- Job: the latch-side stave of a three-stave cabinet door that curves both ways. 150 a year.
- Datum: the door's mid-height, and the upright axis of its curve. The outer face is at 357.8 mm radius, bowed to 919 mm in height. The door is 242 mm high.
- Middle stave: meets this one on a plane through the axis, 6° from the door's centre line.
- Frame edge beside the door: 18° from the centre line at ±123 mm, bulging 7 mm further out at mid-height. The gap is to be 2 mm.
- Latch: flat-backed oval plate, 48 × 17 × 3.5 mm, upright, centred 10 mm from the door's edge at mid-height, with two 2.5 × 12 mm screws 34 mm apart. Its pivot parts behind are 12 mm across and 5.3 mm deep. The handle is pulled with 100 N.
- Two glass racks: boards 12 mm thick and 172 mm long, centred on the door at heights 95 and −22 mm. Their curved edges lie 14 mm behind the outer face, and each has two 1.6 mm nails through this stave. 10 N each.
- The door shrinks and swells with the seasons.

Everything the door carries on this side has to fit in one thickness. I take 18 mm of quartered oak, steam bent and then routed; quartered wood moves least across the door.

On the inside, two housings 12.2 mm high and 4 mm deep take the racks. They stop 1.2 mm beyond the racks' ends, so the door can shrink without the racks jamming. Four 1.8 mm holes let the nails through.

On the outside, a flat seat 1 mm deep beds the latch plate on the round face. Behind it a pocket 13 mm across and 6 mm deep clears the pivot and leaves 11 mm of wood. The screw pilots are 9.5 mm deep and 10 mm from the edge, four screw diameters.

The outer edge follows the frame's bulge, 2 mm short of it all the way.

CAD program (OpenSCAD, mm):

```openscad
// Latch stave.

$fn = 96;
FINE = 720;  // facets of a full turn about the upright axis
SEAM_FINE = 1440;
ARC_STEPS = 48;
EPS = 0.01;

WIDTH = 450;
DEPTH = 350;
HEIGHT = 488;
DRAW_IN = 33;
FLAT_ANGLE = 18;  // half of a flat arc
FLAT_STAVES = 3;  // and its staves
WALL = 18;
PIN_HOLE = 1.8;
OPENING_H = 246;
DOOR_BOW = 7;
DOOR_GAP = 2;
UPPER_RACK_Z = 95;
LOWER_RACK_Z = -22;
RACK_PIN_ANGLES = [-12.5, -7, -4, 4, 7, 12.5];
RACK_L = 172;
RACK_T = 12;
HOUSING_PLAY = 1.2;  // the play at each end lets the door shrink
HOUSING_DEPTH = 4;
HOUSING_W = RACK_T + 0.2;
PLATE_L = 48;
PLATE_W = 17;
PLATE_T = 3.5;
PLATE_ANGLE = 15;
PLATE_SET = 10;
POCKET_D = 13;
POCKET_DEPTH = 6;
SEAT_DEPTH = 1;
SEAT_PLAY = 0.4;
PLATE_SCREW_PITCH = 34;
SMALL_SCREW = [2.5, 12];

// Radii of the flat and the tight arcs of a four-centre oval, and their centres' y and x.
function oval_arcs(length, width, angle) =
    let (
        s = sin(angle),
        c = cos(angle),
        between = (length - width) / 2 / (s + c - 1),
        tight = length / 2 - between * s
    )
    [tight + between, tight, between * c, between * s];

// How far inside the outer face at mid-height the wall lies at height z, at a depth under its face.
function sag(z, depth = 0) = BOW_R - sqrt(pow(BOW_R - depth, 2) - z * z);

END = HEIGHT / 2;
SILL = OPENING_H / 2;
BOW_R = (END * END + DRAW_IN * DRAW_IN) / (2 * DRAW_IN);
FLAT_R = oval_arcs(WIDTH, DEPTH, FLAT_ANGLE)[0];
FLAT_HALF = FLAT_ANGLE / FLAT_STAVES;
DOOR_END = SILL - DOOR_GAP;
SEAM_R = (SILL * SILL + DOOR_BOW * DOOR_BOW) / (2 * DOOR_BOW);
PLATE_AT = FLAT_HALF - (PLATE_SET + DOOR_GAP - DOOR_BOW) / FLAT_R * 180 / PI;

// The body turned about the upright axis of the door's curve. Angles count from the stave's middle, 12° from the door's centre line.
module turned(angle) {
    rotate([0, 0, angle]) children();
}

// A profile of radius and height, swept from one angle to another.
module swept(first, last) {
    turned(first - 90)
        rotate_extrude(angle = last - first, $fn = FINE) children();
}

// The angles at which the housing of the rack at height z stops, seen from the latch stave.
function housing_ends(z) =
    let (half = asin((RACK_L / 2 + HOUSING_PLAY) / (FLAT_R - sag(z, WALL))))
    [for (side = [-1, 1]) 2 * FLAT_HALF + side * half];

function housing_radius(z) = FLAT_R - sag(z, WALL) + HOUSING_DEPTH;

// Radius and depth of the pilot hole for a wood screw that passes through so much first.
function pilot(screw, through) =
    [round(0.7 * screw[0] * 10) / 10 / 2, screw[1] - through + 1];

// Points of an arc, without its last one.
function arc(centre, r, from, to) = [
    for (i = [0 : ARC_STEPS - 1])
        let (a = from + (to - from) * i / ARC_STEPS)
        centre + r * [cos(a), sin(a)]
];

// A pin hole square to the door's face, aimed at the middle of the rack at height z.
module rack_pin(angle, z) {
    tilt = asin(z / (BOW_R - WALL));
    turned(angle)
        translate([0, BOW_R - FLAT_R, 0])
            rotate([90 - tilt, 0, 0])
                translate([0, 0, BOW_R - WALL])
                    cylinder(d = PIN_HOLE, h = WALL + EPS);
}

// An upright four-centre oval.
module oval(length, width, angle) {
    arcs = oval_arcs(length, width, angle);
    flat = arcs[0];
    tight = arcs[1];
    y = arcs[2];
    x = arcs[3];
    polygon(concat(
        arc([-y, 0], flat, -angle, angle),
        arc([0, x], tight, angle, 180 - angle),
        arc([y, 0], flat, 180 - angle, 180 + angle),
        arc([0, -x], tight, 180 + angle, 360 - angle)
    ));
}

// The upright oval seat of the plate, with the holes under it.
module plate_seat() {
    hole = pilot(SMALL_SCREW, PLATE_T);
    turned(-PLATE_AT)
        translate([0, SEAT_DEPTH - FLAT_R, 0])
            rotate([90, 0, 0]) {
                linear_extrude(height = PLATE_T)
                    oval(PLATE_L + 2 * SEAT_PLAY, PLATE_W + 2 * SEAT_PLAY, PLATE_ANGLE);
                translate([0, 0, -POCKET_DEPTH])
                    cylinder(d = POCKET_D, h = POCKET_DEPTH + EPS);  // room for the pivot screw
                for (side = [-1, 1])
                    translate([0, side * PLATE_SCREW_PITCH / 2, -hole[1]])
                        cylinder(r = hole[0], h = hole[1] + EPS);
            }
}

module wall() {
    heights = [for (i = [0 : ARC_STEPS]) DOOR_END * (2 * i / ARC_STEPS - 1)];
    swept(-2 * FLAT_HALF, FLAT_HALF)
        polygon(concat(
            [for (z = heights) [FLAT_R - sag(z), z]],
            [for (z = heights) [FLAT_R - sag(z, WALL), -z]]
        ));
}

module rack_housing(z) {
    ends = housing_ends(z);
    swept(ends[0], ends[1])
        translate([housing_radius(z) - WALL / 2, z])
            square([WALL, HOUSING_W], center = true);
}

// What lies on the door's side of its bowed edge
module doorway() {
    turned(-FLAT_HALF)
        translate([SEAM_R - DOOR_BOW, -FLAT_R, 0])
            rotate([90, 0, 0])
                cylinder(r = SEAM_R - DOOR_GAP, h = DEPTH / 2, center = true, $fn = SEAM_FINE);
}

difference() {
    intersection() {
        wall();
        doorway();
    }
    for (z = [UPPER_RACK_Z, LOWER_RACK_Z]) {  // stopped housings for the racks
        rack_housing(z);
        for (i = [0, 1])
            rack_pin(RACK_PIN_ANGLES[i] + 2 * FLAT_HALF, z);
    }
    plate_seat();  // a flat seat
}
```
